- The piece holds one pivot bush of a crawler's tilting tray in line with the servo that turns it.
- Datum: the inner face of a 4 mm side frame, and the pivot axis.
- Bush: 28 mm outside, pressed in. Its 32 mm flange bears on the piece 9 mm in from the frame.
- Servo: mounted from outside through a window in the frame. Its case is 31 mm wide, runs from 17 mm above the axis to 49 mm below, and stands 2 mm in past the datum. Its lugs lie on the frame's outer face, with 4.5 mm holes 9 mm either side of the axis, 23 mm above and 55 mm below.
- The servo must come off from outside with the tray in place.
- Loads: 2.4 N m servo reaction, 50 N on the bush.
- 40 a year.

Servo and bush must share an axis, so one piece locates both. I mill it from 6061, with bore, channel and threads in one set-up.

It is 34 mm wide, 86 mm tall and 9 mm thick. A 2.5 mm deep channel across the frame side clears the servo's case, which stands in by 2 mm. This leaves 6.5 mm of bore for the bush, with 3 mm of metal at each side.

The four servo holes are tapped M4 through the full 9 mm. Bolts locked in them act as studs through frame and lugs, so the servo comes off by four nuts from outside. The servo's 2.4 N m is a couple of only 2.4 / 0.078 = 31 N between the upper and lower bolts. Two M3 threads, one at each end, hold the block to the frame when the servo is away. Below the bore there is a 24 x 28 mm window.

The part in OpenSCAD (millimetres):

```openscad
// Pivot block.

$fn = 96;

eps = 0.01;
edge = 0.3;  // lead-in chamfer

// Servo
servo_length = 66;
servo_nose = 17;
servo_hole_step = 6;
servo_hole_rows = [-9, 9];

block_width = 34;
block_t = 9;
block_step = 2.5;
block_end = 4;
block_corner = 4;
block_window = [-12, 12, -47, -19, 5.5];
bush_od = 28;

pitch_bolt_d = 4;
block_screw_d = 3;

lug_holes = [
    for (x = [-servo_nose - servo_hole_step, servo_length - servo_nose + servo_hole_step])
        for (y = servo_hole_rows) [x, y]
];
pitch_bolts = [for (p = lug_holes) [p[1], -p[0]]];
block_screws = [[0, pitch_bolts[0][1]], [0, pitch_bolts[3][1]]];  // under the servo's lugs
block_channel = [servo_nose - servo_length - 0.5, servo_nose + 0.5];

module box_outline(x0, x1, y0, y1, radius = 0) {
    translate([x0 + radius, y0 + radius])
        offset(r = radius)
            square([x1 - x0 - 2 * radius, y1 - y0 - 2 * radius]);
}

module drill(points, d) {
    for (p = points)
        translate([p[0], p[1], -eps])
            cylinder(d = d, h = block_t + 2 * eps);
}

// Chamfers the mouth of a bore that opens upward at z.
module lead_in(diameter, z) {
    translate([0, 0, z - edge])
        cylinder(d1 = diameter, d2 = diameter + 2 * (edge + eps), h = edge + eps);
}

module block() {
    difference() {
        linear_extrude(block_t)
            box_outline(-block_width / 2, block_width / 2,
                        pitch_bolts[3][1] - block_end, pitch_bolts[0][1] + block_end,
                        block_corner);

        translate([-block_width, block_channel[0], -eps])
            cube([2 * block_width, block_channel[1] - block_channel[0], block_step + eps]);

        translate([0, 0, -eps])
            cylinder(d = bush_od, h = block_t + 2 * eps);
        lead_in(bush_od, block_t);

        translate([0, 0, -eps])
            linear_extrude(block_t + 2 * eps)
                box_outline(block_window[0], block_window[1],
                            block_window[2], block_window[3], block_window[4]);

        drill(pitch_bolts, pitch_bolt_d);
        drill(block_screws, block_screw_d);
    }
}

block();
```
